A mower's battery isolator must stay put, with its cables on, when the sheet cover above it is lifted away. Design what holds it.

Coordinates: x from machine centre (right is negative), y rearward, z up.

- Support: an upright steel bulkhead, outer face at x -498. It is solid from y 23 to 73, with windows on both sides of that strip.
- Isolator: axis at x -640, y 107. Its 66 mm flange sits at z 646. The 41 mm body and its terminals hang below. Two M4 screws hold it, 54 mm apart along x.
- Cover: underside at z 660.
- Battery: reaches to x -692, its top at z 628.

A hand may lean on the knob with 200 N. Vibration, damp, some dust. We build 30 a year.

Only the strip between the bulkhead's windows can carry a weld, so the shelf is a cantilever with a 50 mm root. It is one flat plate of 6 mm S235, laser-cut, with no bends.

The isolator sits 142 mm out. A 200 N push gives 28 N m at the root; with 50 x 6² / 6 = 300 mm³ that is 95 MPa, and the knob sinks by a little over 1 mm. Half the thickness would bring four times the stress, beyond the steel's yield.

From the root the plate widens towards the switch, since the axis lies 59 mm behind the strip's middle. A 42 mm hole clears the 41 mm body, and the two M4 threads are cut in the plate itself, so no nuts are needed beside live terminals. The free corners are rounded at 15 mm. The outer edge at x -677 stays 15 mm short of the battery.

The model, in CadQuery:

```python
"""Isolator shelf. x and y are the machine's; z = 0 is the shelf's top face, at the machine's z 646."""

import cadquery as cq

SKIN = 2
TOP_HALF = 500
BULKHEAD_T = 6
BULKHEAD_X = TOP_HALF - SKIN - BULKHEAD_T / 2
SHACKLE = (48, 696)
SHACKLE_POST = 50
ISOLATOR = (-640, 107)
ISOLATOR_D = 41
ISOLATOR_PCD = 54
SHELF_T = 6

(x, y), half, root = ISOLATOR, ISOLATOR_PCD / 2 + 10, -BULKHEAD_X - BULKHEAD_T / 2
front, rear = SHACKLE[0] - SHACKLE_POST / 2, SHACKLE[0] + SHACKLE_POST / 2
shelf = (
    cq.Workplane("XY")
    .polyline([(root, front), (root, rear), (x + half, y + half - 5), (x - half, y + half - 5), (x - half, y - half)])
    .close()
    .extrude(-SHELF_T)
    .edges("|Z and (not >X)")
    .fillet(15)
    .pushPoints([ISOLATOR])
    .hole(ISOLATOR_D + 1)
    .pushPoints([(x + ISOLATOR_PCD / 2, y), (x - ISOLATOR_PCD / 2, y)])
    .hole(4)
)

result = shelf
```
